Please design the member that ties the two sides of a belt conveyor together. Four go into each machine, 600 a year, and all should be the same piece.

It spans between frame plates whose inner faces must end up 520 mm apart. Rollers run between those plates with 0.5 mm of end play a side, so this length matters. At each end two M8 screws come through the plate, 20 mm apart square to the belt about the member's centre, and reach up to 18.9 mm past its face.

The belt passes above and below. Its inner faces are at least 50 mm apart, and the screws' centre lies 22 mm under the upper one. Slider beds and nip guards are fixed to the member's upright faces with M5 screws at mid-height: beds at 0 and ±200 mm from the middle, guards at ±160 mm. Either may come on either face.

Worst load: 98 N, all at mid-span. The surroundings are dry, with paper dust.

Flat bar of 40 × 16 mm already has the section needed, so the piece is only sawn, faced, drilled and tapped. Both ends are milled in one set-up to 520 mm, because this length sets the frame's width and with it the rollers' end play.

The 40 mm height fits between the belt runs, with 2 mm free above and at least 8 mm below. It also leaves 6 mm of metal beyond each M8 thread, and the 16 mm width leaves 4 mm on either side. Two screws an end keep the member from twisting. The threads are 22 mm deep, more than the 18.9 mm that the screws reach.

98 N at mid-span gives 98 × 520 / 4 = 12.7 N·m. Over 4,270 mm³ that is 3 MPa, so 6063-T6 is ample. It is anodised.

Five M5 threads run right through at mid-height, so beds and guards can go on either face. Every member has all five, which keeps the four alike.

The part in CadQuery (millimetres):

```python
"""Cross member."""

import cadquery as cq

CORE = {4: (3.3, 2.5), 5: (4.2, 2.5), 6: (5, 3), 8: (6.8, 4)}  # tap drill, and how far it goes past a blind thread
PLATE_IN = 260
MEMBER_PITCH = 20
MEMBER_W, MEMBER_H, MEMBER_THREAD = 16, 40, 22
BED_SCREW_Y = (-200, 0, 200)
GUARD_SCREW_Y = (-160, 160)


def tap(d, depth):
    """Blind thread from the origin along +y, with the core hole and its point beyond it."""
    core, beyond = CORE[d]
    return (
        cq.Workplane("XY")
        .polyline([
            (0, 0),
            (d / 2, 0),
            (d / 2, depth),
            (core / 2, depth),
            (core / 2, depth + beyond),
            (0, depth + beyond + 0.3 * core),
        ])
        .close()
        .revolve(360, (0, 0), (0, 1))
    )


member = (
    cq.Workplane("XY")
    .box(MEMBER_W, 2 * PLATE_IN, MEMBER_H)
    .faces(">X")
    .workplane(origin=(0, 0, 0))
    .pushPoints([(y, 0) for y in BED_SCREW_Y + GUARD_SCREW_Y])
    .hole(5)
)

for z in (-MEMBER_PITCH / 2, MEMBER_PITCH / 2):
    thread = tap(8, MEMBER_THREAD).translate((0, -PLATE_IN, z))
    member = member.cut(thread).cut(thread.mirror("XZ"))

result = member
```
